The filler cap of a drone's spray tank has to close tight when a renter turns it by hand, often in gloves.

- Tank neck: 78 mm outside. Its lip is a flat ring from 74.6 to 78 mm.
- Cap: a flat ceiling in a bore of 78.7 mm, on a thread of 4 mm pitch. When the cap is closed, the ceiling stands 1.6 mm above the lip.
- The gasket must stay in the cap when the cap is off.
- The tank is vented, so only sloshing liquid presses on the joint.
- Contents: water-based farm chemicals.
- 1,500 a year, plus spares that the depot fits without tools.

With no pressure behind it, the joint needs a soft gasket more than a strong one. Closed-cell EPDM foam, die cut from sheet, fills the blow-moulded lip's unevenness under hand torque and doesn't soak up the mix.

The sheet is 2.4 mm thick and is squeezed by a third, to 1.6 mm. On a 4 mm pitch that takes 0.8 / 4 = 0.2 of a turn after first contact.

The outside is 79.2 mm, 0.5 mm over the cap's bore, so the ring holds itself in the cap without glue and the depot can push in a new one. The inside is 70 mm. The ring is therefore 4.6 mm wide although the lip is only 1.7 mm, which leaves it strong enough to handle and covers the lip even when it sits off centre.

The part in CadQuery (millimetres):

```python
"""Filler gasket."""

import cadquery as cq

FILLER_NECK = 78
CAP_PLAY = 0.35
FILLER_FOAM = 2.4
GASKET_WIDE = 4


def gasket_d(neck):
    """A little over the cap's bore, in which it stays."""
    return neck + 2 * CAP_PLAY + 0.5


def gasket(neck, thick):
    return (
        cq.Workplane("XY")
        .circle(gasket_d(neck) / 2)
        .circle(neck / 2 - GASKET_WIDE)
        .extrude(thick)
    )


def make_filler_gasket():  # closed-cell EPDM foam, which a hand seats
    return gasket(FILLER_NECK, FILLER_FOAM)


result = make_filler_gasket()
```
